This plate closes the bottom of a box-shaped vacuum chamber for oxygen plasma. In mm: x from the middle, y back from the front flange's rear face, z from the plate's inner face.

- Two side plates, 12.5 thick and 305 apart inside, stand on it.
- The front flange has a recess 1.5 deep, whose lower edge is at z -11.8 and whose sides are at x ±164.3. Round reliefs in its lower corners, 20 in diameter, equally deep and centred at x ±158.75, z -6.25, make room for a plate 330 wide.
- The back plate's rim is at y 355.5.
- All neighbours are 6061. The joints are permanent, vacuum tight and sealed from inside. The chamber's feet join its side edges.
- An electrode stack slides in from the front over the floor. M4 screws hold it at x ±70, y 19 and 319, and x ±122, y 169. It passes heat into the floor.
- Outside air presses with 0.101 MPa over 305 x 354, or 10.9 kN.
- Walls stay under 60 °C. No paint or zinc inside.
- 150 a year.

Air presses on this plate with 10.9 kN whenever the chamber is pumped. I mill it from 12.5 mm 6061, which welds to its neighbours, conducts the stack's heat away and stands oxygen plasma bare. Taken as a simple strip across 305 mm, it sees 0.75 x 0.101 x 305² / 12.5² = 45 MPa. Beside a weld 6061 still yields only at about 100 MPa.

Rebates 1.5 mm deep along both edges locate the side plates for welding. The front end is milled to 11.5 mm, measured from the inner face. It therefore enters the flange's recess with 0.3 mm to spare, whatever the plate's thickness tolerance.

A 5 mm bevel on the inner front edge takes the sealing weld. That weld can be dressed flush, so the stack slides over it.

The six M4 holes are blind. With its drill point each is 10.6 mm deep, which leaves 1.9 mm of sound metal against the air.

CAD program (FreeCAD, mm):

```python
"""Chamber floor."""

import FreeCAD as App
import Part
from FreeCAD import Vector

X, Y, Z = Vector(1, 0, 0), Vector(0, 1, 0), Vector(0, 0, 1)
BOTH = (-1, 1)
PITCH = {3: 0.5, 4: 0.7, 5: 0.8, 6: 1, 8: 1.25}
SEAL_Y = -32
PLATE = 16
WALL_Y = SEAL_Y + PLATE
ROOM = 305
ROOM_DEEP = 370
WALL = 12.5
REBATE = 1.5
TENON_T = 11.5
TENON_LONG = 2
WELD_VEE = 5  # flange and walls are bevelled inside to a 90 degree groove so deep, which holds the sealing weld
SHELL = ROOM + 2 * WALL
WALL_LONG = ROOM_DEEP - PLATE
WALL_YS, TENON_YS = (-REBATE, WALL_LONG + REBATE), (-REBATE, TENON_LONG - REBATE)
WALL_THREADED = 7.5
SHELF_Y = 153
POST_Y = 150
STACK_SCREWS = [(s * 70, -POST_Y) for s in BOTH]
STACK_LOCATORS = [(s * 70, POST_Y) for s in BOTH]
GROUND_HOLE = 122
FLOOR_SCREWS = [(s * GROUND_HOLE, 0) for s in BOTH]


def level(points, z, x=0, y=0):
    """Points (x, y) at one height."""
    return [Vector(x + u, y + v, z) for u, v in points]


def block(xs, ys, zs):
    size = [abs(v[1] - v[0]) for v in (xs, ys, zs)]
    return Part.makeBox(*size, Vector(min(xs), min(ys), min(zs)))


def span(size, middle=0):
    return middle - size / 2, middle + size / 2


def drilled(shape, d, places, way, depth):
    """Blind holes that end in the drill's point."""
    for p in places:
        shape = shape.cut(Part.makeCylinder(d / 2, depth, p, way))
        shape = shape.cut(Part.makeCone(d / 2, 0, 0.3 * d, p + way * depth, way))
    return shape


def core_size(d):
    return round(d - PITCH[d], 1)


def tapped(shape, d, places, way, depth):
    """Blind threads, drilled three pitches deeper."""
    shape = drilled(shape, core_size(d), places, way, depth + 3 * PITCH[d])
    for p in places:
        shape = shape.cut(Part.makeCylinder(d / 2, depth, p, way))
    return shape


def weld_bevel():
    """Groove along the front edge of the inner face, with conical ends."""
    radius = WELD_VEE + 1
    depth = WELD_VEE + 0.5
    y = -REBATE - 1
    end = ROOM / 2 + WELD_VEE - radius
    points = [
        Vector(-end, y, 0),
        Vector(-end, y + radius, 0),
        Vector(-end, y + radius - depth, -depth),
        Vector(-end, y, -depth),
    ]
    profile = Part.Face(Part.makePolygon(points + points[:1]))
    left = profile.revolve(Vector(-end, y, 0), Z, 90)
    middle = profile.extrude(X * (2 * end))
    right = profile.translated(X * (2 * end)).revolve(Vector(end, y, 0), Z * -1, 90)
    return middle.multiFuse([left, right]).removeSplitter()


# from z = 0 down; the sides stand in rebates of the face at z = 0
plate = block(span(SHELL), WALL_YS, (-WALL, 0))
for s in BOTH:
    plate = plate.cut(block((s * ROOM / 2, s * SHELL / 2), WALL_YS, span(2 * REBATE)))
plate = plate.cut(block(span(SHELL), TENON_YS, (-TENON_T, -WALL)))
plate = plate.cut(weld_bevel())  # it stops at the sides, and leaves no channel behind them
plate = tapped(plate, 4, level(STACK_SCREWS + FLOOR_SCREWS + STACK_LOCATORS, 0, y=SHELF_Y - WALL_Y), Z * -1, WALL_THREADED)

result = plate.removeSplitter()
Part.show(result)
```
